The body is the cylinder, jaw guide and mount of a small air gripper. Datum: rear face centre, Z forward, X along jaw travel.
- Two hardened sliders side by side, each 6.31 mm wide, 7.85 high, tops at Z 23.78
- Cover plate on Z 23.8: four #1-72 screws at X ±9.9, Y ±8.7
- Rod 3.99 mm; bush 7.03×4, entered from the jaw side; O-ring 3.8×1 behind it
- Piston 15.92 mm, seal 16.3 outside, at Z 5.5 to 7.3; after a 2.65 mm stroke its hub stops at Z 9.7
- Spring 9 inside, 11.5 outside, ending at Z 15
- Rear cap 16.42 mm, seal 16.9 outside; retaining ring groove 17.66×0.6 at Z 0.5
- Two #10-32 fittings, 1/4 in hexagon, on −Y; air at 7 bar
- Robot: two #4-40 screws, two 3/32 in dowels
- Room 28×25 mm, at most 25 g; 800 a year, five million cycles

Low mass and sliding steel jaws lead to 7075-T6, milled from bar, bored from each end and hard anodised. The dowel holes are plugged for the coat and stay bare: at 2.4 mm they clear the 2.39 mm dowels by only 0.01 mm, and a coat 0.025 mm thick would narrow them by 0.025 mm, so the dowels would not go in.

The jaw slot is 12.7 mm wide, 7.9 deep and runs right through, so one cutter pass guides both jaws. Its 4.75 mm side walls take the plate's screws.

From the rear the bore steps from 17 to 16.5 to 16 mm. Each seal enters a bore wider than itself and is squeezed only at a 30° lead-in. An 8.6 mm boss stands in the cylinder: it holds bush and rod seal, centres the spring and stops the piston. The spring's seat beside it leaves a 0.9 mm web under the slot.

The ports sit 8.5 mm off centre. There the corner of each tap drilling just breaks into the bore, outside the seal's travel, and no cross-drilling is needed. The robot's screws and dowels use the two corners away from the rear port.

CAD program (build123d, mm):

```python
"""Cylinder body."""

from collections import namedtuple
from math import radians, tan
from build123d import *

INCH = 25.4
UnifiedThread = namedtuple("UnifiedThread", "name d pitch drill mouth")
UNF_1 = UnifiedThread("1-72 UNF", 1.85, INCH / 72, 1.5, 2.2)
UNC_4 = UnifiedThread("4-40 UNC", 2.84, INCH / 40, 2.25, 3.4)
UNF_10 = UnifiedThread("10-32 UNF", 4.83, INCH / 32, 4.05, 5.2)
DRILL_POINT, TAP_LEAD = 118, 1.5  # degrees, and pitches of a bottoming tap's tip
BODY_L, BODY_W, BODY_H = 25.4, 22.2, 23.8
CORNER = 1.1
SLOT_W, SLOT_DEPTH = 12.7, 7.9
SLOT_Z = BODY_H - SLOT_DEPTH
SCREW_X, SCREW_Y = 9.9, 8.7
SCREW_TAPPED, SCREW_DRILLED = 5.4, 6.2
PORT_X, OPEN_PORT_Z, CLOSE_PORT_Z = 8.5, 4.0, 11.1
PORT_THREAD = 4.0  # full thread, 5/32 in
PORT_TAPPED = round(PORT_THREAD + TAP_LEAD * UNF_10.pitch, 1)
OPEN_PORT_DRILLED, CLOSE_PORT_DRILLED = 6.5, 7.0
MOUNT_X, MOUNT_Y, MOUNT_TAPPED, MOUNT_DRILLED = 9.9, 8.3, 5.0, 6.2
DOWEL_X, DOWEL_Y, DOWEL_D, DOWEL_DEPTH = 10.6, 4.6, 2.4, 3.2  # reamed size, kept by plugging the holes for the hard coat
DOWEL_DRILL, DOWEL_DRILLED, DOWEL_MOUTH = 2.2, 3.8, 2.9
BORE_D, FLOOR_Z = 16.0, 12.5
LEAD_IN, LEAD_ANGLE = 0.25, 30  # at each step of the bore, for the seals; the gland's mouth has the same angle
LEAD_L = LEAD_IN / tan(radians(LEAD_ANGLE))
CAP_BORE_D, STEP_Z = BORE_D + 2 * LEAD_IN, 5.0
MOUTH_D = CAP_BORE_D + 2 * LEAD_IN
BREAK, ENTRY = 0.2, 0.3  # edge break on turned faces, and chamfer where a fit begins
RING_GROOVE_D, RING_GROOVE_W, RING_Z = 17.66, 0.6, 0.5  # for a light spiral ring in a 17 bore
BOSS_D, BOSS_Z = 8.6, 9.7  # holds the rod's seal and bush, centres the spring and ends the opening stroke
SEAT_OD, SEAT_Z = 14.6, 15.0  # spring seat round the boss
NARROW_GROOVE = 1.3
BUSH_SEAT_D = 7.0
BUSH_L = 4.0
BUSH_SUNK = 0.1
BUSH_BREAK = 0.15
BUSH_Z = SLOT_Z - BUSH_SUNK - BUSH_L
GLAND_D, GLAND_Z = 5.65, BUSH_Z - NARROW_GROOVE
ROD_HOLE_D = 4.2  # clears the rod
SCREW_PLACES = [(sx * SCREW_X, sy * SCREW_Y) for sx, sy in ((1, 1), (-1, 1), (-1, -1), (1, -1))]
MOUNT_PLACES = [(s * MOUNT_X, -s * MOUNT_Y) for s in (1, -1)]
DOWEL_PLACES = [(s * DOWEL_X, -s * DOWEL_Y) for s in (1, -1)]
PORTS = [(-PORT_X, OPEN_PORT_Z, OPEN_PORT_DRILLED), (PORT_X, CLOSE_PORT_Z, CLOSE_PORT_DRILLED)]


def point_length(d):
    """Length of a twist drill's point."""
    return d / 2 / tan(radians(DRILL_POINT / 2))


def blind_hole(d, depth, drill, drilled, mouth):
    """A countersunk hole, tapped or reamed to d, with its drilling below; it runs down from the origin."""
    with BuildPart() as hole:
        with BuildSketch(Plane.XZ):
            Polygon((0, 0), (0, -drilled - point_length(drill)), (drill / 2, -drilled), (drill / 2, -depth),
                    (d / 2, -depth), (d / 2, (d - mouth) / 2), (mouth / 2, 0), align=None)
        revolve(axis=Axis.Z)
    return hole.part


def tapped_hole(thread, depth, drilled):
    return blind_hole(thread.d, depth, thread.drill, drilled, thread.mouth)


def cylinder_profile():
    """Mouth, cap's bore and cylinder, as radius and Z, from the rear face to the floor."""
    mouth, cap, bore, ring = MOUTH_D / 2, CAP_BORE_D / 2, BORE_D / 2, RING_Z + RING_GROOVE_W
    return [(mouth + BREAK / 2, 0), (mouth, BREAK / 2), (mouth, ring), (cap, ring + LEAD_L), (cap, STEP_Z),
            (bore, STEP_Z + LEAD_L), (bore, FLOOR_Z)]


def gland_profile():
    """The bush's seat and the gland of the rod's seal, as radius and Z, from the jaw slot inward."""
    seat, gland = BUSH_SEAT_D / 2, GLAND_D / 2
    return [(seat + ENTRY, SLOT_Z), (seat, SLOT_Z - ENTRY), (seat, BUSH_Z), (gland + BUSH_BREAK, BUSH_Z),
            (gland, BUSH_Z - BUSH_BREAK / tan(radians(LEAD_ANGLE))), (gland, GLAND_Z), (ROD_HOLE_D / 2, GLAND_Z)]


screw_hole = tapped_hole(UNF_1, SCREW_TAPPED, SCREW_DRILLED)
mount_hole = tapped_hole(UNC_4, MOUNT_TAPPED, MOUNT_DRILLED)
dowel_hole = blind_hole(DOWEL_D, DOWEL_DEPTH, DOWEL_DRILL, DOWEL_DRILLED, DOWEL_MOUTH)
ports = [(x, z, tapped_hole(UNF_10, PORT_TAPPED, drilled)) for x, z, drilled in PORTS]
with BuildPart() as body:
    with BuildSketch() as outline:
        Rectangle(BODY_L, BODY_W)
        chamfer(outline.vertices(), CORNER)
    extrude(amount=BODY_H)
    # jaw slot
    with BuildSketch(Plane.XY.offset(SLOT_Z)):
        Rectangle(BODY_L, SLOT_W)
    extrude(amount=SLOT_DEPTH, mode=Mode.SUBTRACT)
    # cylinder with the ring's groove, spring seat round the boss, gland and bush seat
    with BuildSketch(Plane.XZ):
        Polygon((0, 0), *cylinder_profile(), (SEAT_OD / 2, FLOOR_Z), (SEAT_OD / 2, SEAT_Z), (BOSS_D / 2, SEAT_Z),
                (BOSS_D / 2, BOSS_Z + ENTRY), (BOSS_D / 2 - ENTRY, BOSS_Z), (ROD_HOLE_D / 2, BOSS_Z),
                *reversed(gland_profile()), (0, SLOT_Z), align=None)
        with Locations((0, RING_Z)):
            Rectangle(RING_GROOVE_D / 2, RING_GROOVE_W, align=Align.MIN)
    revolve(axis=Axis.Z, mode=Mode.SUBTRACT)
    # holes of the cover plate's screws
    with Locations(*[(x, y, BODY_H) for x, y in SCREW_PLACES]):
        add(screw_hole, mode=Mode.SUBTRACT)
    # mounting pattern
    with Locations(*MOUNT_PLACES):
        add(mount_hole, rotation=(180, 0, 0), mode=Mode.SUBTRACT)
    with Locations(*DOWEL_PLACES):
        add(dowel_hole, rotation=(180, 0, 0), mode=Mode.SUBTRACT)
    # air ports
    for x, z, port in ports:
        with Locations((x, -BODY_W / 2, z)):
            add(port, rotation=(90, 0, 0), mode=Mode.SUBTRACT)

result = body.part
```
